The front rail of a cabinet base is 1168 mm long and has two fork openings. Between them it needs two short props back to a tie that runs across the base.

- The rail's rear face and the tie's front face are flat, parallel and 270 mm apart.
- The rail has 9 mm holes for M8 at x 593 and x 740 from its left end, one row for each prop, at 43, 68 and 93 mm above the room floor. The tie has no holes there.
- Forks pass up to x 536 and again from x 784. The props must stay between.
- A floor plate rests on them 127 mm above the room floor, which they must not touch.
- Worst load: the whole lift of one fork, 10 kN upward, passes from the rail by one prop into the floor plate right above.
- Both positions should use the same part, 240 a year in all.

Each prop is a short channel, laser cut from 4 mm S235 and folded: a web 270 long and 117 high, with a 40 mm tab at each end. The tabs give flat faces to the rail and the tie, and leave at least 28 mm to the forks.

The full 10 kN puts 10,000 / (117 x 4) = 21 MPa of shear in the web. The three M8 screws see 10,000 / (3 x 36.6) = 91 MPa.

The threads are in the tab, 24 mm from the web's back, so the screws need no nuts behind the rail. The tie end is welded. It has the same three threads, so that the part can be turned round: the two props then stand back to back with their tabs pointing apart.

The lower edge is 10 mm above the room floor. Powder coating follows the welding.

CAD program (OpenSCAD, mm):

```openscad
// Base strut.

$fn = 96;

BEND_R = 3;  // inside; one thickness in thicker sheet
BASE_T = 4;
BASE_H = 127;
BASE_LIFT = 10;
BASE_BOLT_ZS = [43, 68, 93];
TAB_W = 40;
TAB_BOLT = 24;
TIE_OFFSETS = [270, 640];  // behind the front rail
BOLT_D = 8;
eps = 0.01;

length = TIE_OFFSETS[0];
tab = TAB_W;
bolt_xs = [TAB_BOLT];

// A rectangle with its back on the y axis and its two back corners rounded.
module round_backed(depth, width, r) {
    hull() {
        for (side = [-1, 1])
            translate([r, side * (width / 2 - r)])
                circle(r);
        translate([r, -width / 2])
            square([depth - r, width]);
    }
}

// A folded channel; its back lies on the y axis.
module channel(start, end, web, flange, t) {
    r = max(t, BEND_R);
    translate([0, 0, start])
        linear_extrude(end - start)
            difference() {
                round_backed(flange, web, r + t);
                translate([t, 0])
                    round_backed(flange - t + eps, web - 2 * t, r);
            }
}

difference() {
    channel(BASE_LIFT, BASE_H, length, tab, BASE_T);
    for (x = bolt_xs, z = BASE_BOLT_ZS)
        translate([x, 0, z])
            rotate([90, 0, 0])
                cylinder(d = BOLT_D, h = length + 2 * eps, center = true);
}
```
